- Holds one gear motor under the end of a robot's 5 mm plastic deck.
- Datum: the deck's lower end edge, at mid-width. x runs inward, y across, z down.
- Deck holes: 3.6 mm, at x = 9.5 and 23, y = ±9.5. Nuts can be reached from above only.
- Motor: its front face may stand anywhere from x = 2 to 4; its axis is at z = 22.5. The gearbox is 36.8 mm across and 24 mm long. Six M3 holes lie on a 31 mm circle, at y = ±15.5 level with the axis and at y = ±7.75, 13.4 mm above and below it. Screws may enter 3 mm.
- The shaft, at z = 15.5, leaves through a 12 mm boss.
- The wheel's coupling starts 8.5 mm outside the deck's end.
- Load: 27 N upward at the wheel, 25 mm outside the deck's end.
- Two per robot, 2,000 a year, low cost.

Stock 30 x 30 x 3 mm aluminium angle already has the shape, so each bracket is a 40 mm sawn length with holes.

The gearbox comes within 1.1 mm of the foot and hides any bolt head there. I therefore tap the four foot holes M3: bolts go in before the motor and stand as studs for the nuts. A relief 3.4 mm across and 1 mm deep takes the thread's run-out under each head and leaves 2 mm of thread.

The web has a 12.2 mm hole for the boss and four 3.4 mm motor holes, countersunk from outside. The two lowest motor holes would fall beyond the 30 mm leg, so they stay unused. With a 3 mm web, a 6 mm countersunk screw enters the gearbox by exactly 3 mm.

The web is weakest between the boss hole and the upper countersinks. Counting only 20 mm of width, 27 N x 26.5 mm / 30 mm³ = 24 MPa, far below the alloy's yield.

The model, in FreeCAD:

```python
"""Motor bracket. Stock angle: the foot lies along x, the web along z. The foot is tapped, so that its bolts stand fast as studs."""

from math import cos, radians, sin

import FreeCAD as App
import Part
from FreeCAD import Vector

M3 = 3
M3_PITCH = 0.5
M3_CLEAR = 3.4
ANGLE_LEG, ANGLE_T, BRACKET_W = 30, 3, 40
BOLT_XS, BOLT_Y = (9.5, 23), 9.5
BOLT_RELIEF = 2 * M3_PITCH  # takes the thread's run-out under a bolt's head, so that the head seats
AXLE_DROP, BOSS_HOLE, SINK_D = 15.5, 12.2, 6.72  # countersink for ISO 10642 M3
FACE_PCD = 31
FIXING_ANGLES = (-90, -30, 30, 90)
SHAFT_OFFSET = 7
SIDES = (1, -1)


def polar(r, angle):
    return r * cos(radians(angle)), r * sin(radians(angle))


def motor_holes():
    """The four fixing holes in the bracket's web, as (y, z)."""
    return [(polar(FACE_PCD / 2, a)[1], AXLE_DROP + SHAFT_OFFSET - polar(FACE_PCD / 2, a)[0]) for a in FIXING_ANGLES]


X, Z = Vector(1, 0, 0), Vector(0, 0, 1)

corner = Vector(0, -BRACKET_W / 2, 0)
foot = Part.makeBox(ANGLE_LEG, BRACKET_W, ANGLE_T, corner)
web = Part.makeBox(ANGLE_T, BRACKET_W, ANGLE_LEG, corner)
bracket = foot.fuse(web).removeSplitter()

for x in BOLT_XS:
    for s in SIDES:
        bracket = bracket.cut(Part.makeCylinder(M3 / 2, ANGLE_T, Vector(x, s * BOLT_Y, 0), Z))
        bracket = bracket.cut(
            Part.makeCylinder(M3_CLEAR / 2, BOLT_RELIEF, Vector(x, s * BOLT_Y, ANGLE_T - BOLT_RELIEF), Z)
        )

for y, z in motor_holes():
    bracket = bracket.cut(Part.makeCylinder(M3_CLEAR / 2, ANGLE_T, Vector(0, y, z), X))
    # 90 degree countersink: as deep as its radius
    bracket = bracket.cut(Part.makeCone(SINK_D / 2, 0, SINK_D / 2, Vector(0, y, z), X))

bracket = bracket.cut(Part.makeCylinder(BOSS_HOLE / 2, ANGLE_T, Vector(0, 0, AXLE_DROP), X))

result = bracket
Part.show(result)
```
